For transport in a van, straps hook into an eye plate at each rear corner of our wheelchair. The plate overhangs the end of its rail and needs support from below. That support is your part.

Measure from the front end of the eye plate's underside, backwards along the plate. The rail's upright outer face runs beside you from 0 to about 69 mm, then ends. The eye plate is 9.5 mm thick and about 23 mm wide where it leaves the rail, all of it outside that face. The body's side panel passes under the plate, 22.8 mm below its underside at 0 and 19.8 mm at 117 mm. Its strap opening starts at 117 mm and must stay free. The strap bears at 142 mm and pulls backwards and down, 54 degrees off the plate.

Hard braking puts 2 kN on each strap. In a crash the eye may bend but must not tear off; a test will show that. Road dirt and salt water get everywhere here. Quantity: 600 a year, one for each side of a chair.

Alone, the eye plate would take 2 kN x sin 54 x 73 mm = 118 N m at the rail's end on a section of only 355 mm3: 330 MPa. An upright rib against the rail's face stands under the plate's inner edge, and the two make an angle. With 19.5 mm of depth and 7.94 mm of thickness the section grows to about 1,410 mm3, which by itself would mean 84 MPa. But a lopsided section also bends sideways: with second moments of 25,800 and 16,700 mm4 and a product of 10,300 mm4, the rib's lower edge sees about 109 MPa. S355 yields at 355 MPa, so that holds.

The rib is flat, laser-cut from S355, and welded all round to both rail and plate before powder coating, because powder can't get between rib and rail but salt water can. It is 117 mm long, so it supports the plate right up to the opening. Rib and plate end flush there, so the weld across their ends is ground flush to leave the opening free.

Full depth runs past the rail's end to 88 mm, where the moment is still high. It clears the side panel by about 1 mm there. From there the lower edge rises, with a 30 mm radius at the bend, to leave 10.5 mm at the eye. S355 is ductile, so an overload should bend it first; the crash test must confirm that.

The model, in OpenSCAD:

```openscad
// Tie down web. x = 0 is the eye plate's front end, and backwards is minus x;
// y = 0 is the plate's top, so its underside is y = -9.53.

$fn = 96;

T8 = 7.94;
T10 = 9.53;
TIE_DOWN_L = 156;
TIE_DOWN_DEEP = 29;
// the opening that ISO 7176-19 asks for, and the steel round it
TIE_DOWN_EYE = [25, 50];
TIE_DOWN_BAR = 14;

EYE_FRONT = TIE_DOWN_BAR + TIE_DOWN_EYE[0] - TIE_DOWN_L;
t = T8;
corners = [
    [0, -T10, 0],
    [EYE_FRONT, -T10, 0],
    [EYE_FRONT, -20, 5],
    [-88, -TIE_DOWN_DEEP, 30],
    [0, -TIE_DOWN_DEEP, 5]
];

function heading(a, b) = atan2(b[1] - a[1], b[0] - a[0]);

// The points of a convex corner [x, y, radius], met along heading a and left after a turn.
function rounded(corner, a, turn) =
    let (
        r = corner[2],
        reach = r * tan(turn / 2),
        centre = [corner[0] - reach * cos(a) - r * sin(a),
                  corner[1] - reach * sin(a) + r * cos(a)],
        steps = ceil($fn * turn / 360)
    )
    r == 0
        ? [[corner[0], corner[1]]]
        : [for (i = [0 : steps])
            let (angle = a - 90 + turn * i / steps)
            centre + r * [cos(angle), sin(angle)]];

// A face within convex corners [x, y, radius], listed anticlockwise.
module outline(corners) {
    n = len(corners);
    polygon([
        for (k = [0 : n - 1])
            let (
                a = heading(corners[(k + n - 1) % n], corners[k]),
                b = heading(corners[k], corners[(k + 1) % n]),
                turn = (b - a + 360) % 360
            )
            each rounded(corners[k], a, turn)
    ]);
}

linear_extrude(height = t)
    outline(corners);
```
